A signal plug stands on the flat lid of a robot's base and needs protection from hands and dropped tools. The arm turns close in front of it.

Take the middle of the covered area as zero, with x toward the arm.

- The angled socket stands at x -21, y -32. It is 28 mm across and 30 mm high.
- Its plug runs 58 mm toward the front, at 33° to x. A 10 mm cable leaves forward at about y 11, 18 mm above the lid.
- Two blocks on the lid, centred on x = 0, have outer faces at y ±58.5. Each has an M4 thread 5 mm above the lid.
- Up to 60 mm above the lid, the arm sweeps a circle of 117 mm radius about an axis at x 176. Higher up, its shoulder and upper arm pass over the covered area.
- The cable must not chafe.

40 a year, indoors.

A folded sheet box does this without tooling. I use 1.5 mm DC01, laser cut, bent down on four sides and powder coated; that thickness takes a clip-on rubber edging, which keeps the cable from chafing.

The hood is 84 x 120 mm and 38 mm high. Inside, 36.5 mm of height leaves 6.5 mm over the socket. The front stands at x 42, while the arm's circle comes no nearer than x 59. Shoulder and upper arm pass at least 22 mm above the hood.

The side walls lie flat on the two blocks, and one M4 screw in each holds the hood. It lifts off once both are out.

The front wall has an opening 44 mm wide and 30 mm high, open at the bottom, so the hood drops over a cable that is already plugged in. The end walls tuck between the side walls with 0.2 mm gaps. Reliefs of 4.5 mm at the top corners let all four bends be made without tearing, and no welding is needed.

CAD program (build123d, mm):

```python
"""Cable hood."""

from build123d import *

CLEAR = {2.5: 2.9, 3: 3.4, 4: 4.5, 5: 5.5, 6: 6.6, 8: 9}
SHEET = 1.5
HOOD_L = 84
HOOD_W = 120
HOOD_H = 38
HOOD_MOUTH = (44, 30)
HOOD_SCREW_Z = 5
UP, DOWN = (Align.CENTER, Align.CENTER, Align.MIN), (Align.CENTER, Align.CENTER, Align.MAX)


def facing(point, way):
    """A place on a face; its z points out of the metal."""
    return Plane(origin=point, z_dir=way).location


def drilled(places, d, depth):
    with Locations(*places):
        Cylinder(d / 2, depth, align=DOWN, mode=Mode.SUBTRACT)


def channel_section(plane, width, height, t):
    """A sheet bent down on both sides, with bends of one thickness."""
    with BuildSketch(plane) as section:
        with Locations((0, height)):
            RectangleRounded(width, 3 * height, 2 * t, align=(Align.CENTER, Align.MAX))
        with Locations((0, height - t)):
            RectangleRounded(width - 2 * t, 3 * height, t, align=(Align.CENTER, Align.MAX), mode=Mode.SUBTRACT)
        Rectangle(2 * width, 4 * height, align=(Align.CENTER, Align.MAX), mode=Mode.SUBTRACT)
    return section.sketch


CORNER_RELIEF, CORNER_GAP = 3 * SHEET, 0.2


def tray(length, width, height):
    """A lid with four sides bent down; the side walls, at -y and +y, lap over the end walls."""
    extrude(channel_section(Plane.YZ, width, height, SHEET), amount=length / 2 - CORNER_RELIEF, both=True)
    extrude(channel_section(Plane.XZ, length, height, SHEET), amount=width / 2 - CORNER_RELIEF, both=True)
    with Locations(*[(0, s * (width - SHEET) / 2, 0) for s in (-1, 1)]):
        Box(length, SHEET, height - CORNER_RELIEF, align=UP)
    with Locations(*[(s * (length - SHEET) / 2, 0, 0) for s in (-1, 1)]):
        Box(SHEET, width - 2 * (SHEET + CORNER_GAP), height - CORNER_RELIEF, align=UP)


MOUTH = (HOOD_MOUTH[0], 2 * HOOD_MOUTH[1], 3)
HOOD_SCREWS = [facing((0, s * HOOD_W / 2, HOOD_SCREW_Z), (0, s, 0)) for s in (-1, 1)]

with BuildPart() as hood:
    tray(HOOD_L, HOOD_W, HOOD_H)
    with BuildSketch(Plane.YZ.offset(HOOD_L / 2)):
        RectangleRounded(*MOUTH)
    extrude(amount=-SHEET, mode=Mode.SUBTRACT)
    drilled(HOOD_SCREWS, CLEAR[4], SHEET)

result = hood.part
```
